An optical receiver sits inside the column of a robot arm and looks out forwards. Design the pane in front of it. It should let the receiver's signal through, hide the electronics and keep out dust and splashes (IP54, 0 to 40 °C).

The column is a tube, 90 mm outside and 84 inside. Its opening is 31 mm wide and 11.5 high, with corner radii of 1.6, cut straight through. Measured from the opening's centre, a circuit board lies 8.5 mm above, and a 3 mm vent hole has its centre 10.5 mm below; keep clear of both. The pane should end flush with the column's outside. The column is open at the top when it is fitted, so it can come from inside. We build 600 arms a year.

Flush outside and sealed inside suggests a plug with a flange, fitted from within. I mould it in smoked polycarbonate, which takes knocks and hides the board.

The plug fills the opening and its face follows the column's 45 mm radius. Its sides narrow outward by one degree, which serves the mould and leaves 0.09 to 0.19 mm a side in the opening. Behind the wall a 1.5 mm flange, about 35 × 14.3 mm, follows the inner radius. It gives the adhesive a band 1.9 mm wide at the sides and 1.4 above and below, and covers the gap. Its top edge stays 1.3 mm under the board and its lower edge clears the vent.

A solid plug would be 4.5 mm thick and sink in cooling. I hollow it from behind, so the pane is 1.8 mm and the side walls about 1.7.

The model, in CadQuery:

```python
"""Window. Smoked pane before the optical receiver; its flange lies against the column's wall.

The origin is on the column's axis, level with the opening's centre; z runs up and the pane looks toward -y."""

import cadquery as cq

COLUMN_D = 90
WALL = 3
WINDOW_W = 31
WINDOW_H = 11.5
WINDOW_R = 1.6


def ring_part(od, bore, low, high):
    return cq.Workplane("XY", origin=(0, 0, low)).circle(od / 2).circle(bore / 2).extrude(high - low)


def window_block(width, height, radius, start, end):
    """It narrows outward by its draft."""
    outline = cq.Sketch().rect(width, height).vertices().fillet(radius)
    return cq.Workplane("XZ").workplane(offset=start).placeSketch(outline).extrude(end - start, taper=1)


WINDOW_FLANGE_D, WINDOW_BACK_D = COLUMN_D - 2 * WALL, COLUMN_D - 2 * WALL - 3


def window_hollow():
    column = cq.Workplane("XY").circle(COLUMN_D / 2 - 1.8).extrude(10, both=True)
    return window_block(WINDOW_W - 3.4, WINDOW_H - 3.4, 1, 34, 46).intersect(column)


pane = window_block(WINDOW_W, WINDOW_H, WINDOW_R, 34, 46).intersect(
    ring_part(COLUMN_D, WINDOW_FLANGE_D - 1, -10, 10)
)
flange = window_block(WINDOW_W + 4, WINDOW_H + 3, WINDOW_R + 1, 34, 46).intersect(
    ring_part(WINDOW_FLANGE_D, WINDOW_BACK_D, -10, 10)
)

result = pane.union(flange).cut(window_hollow())
```
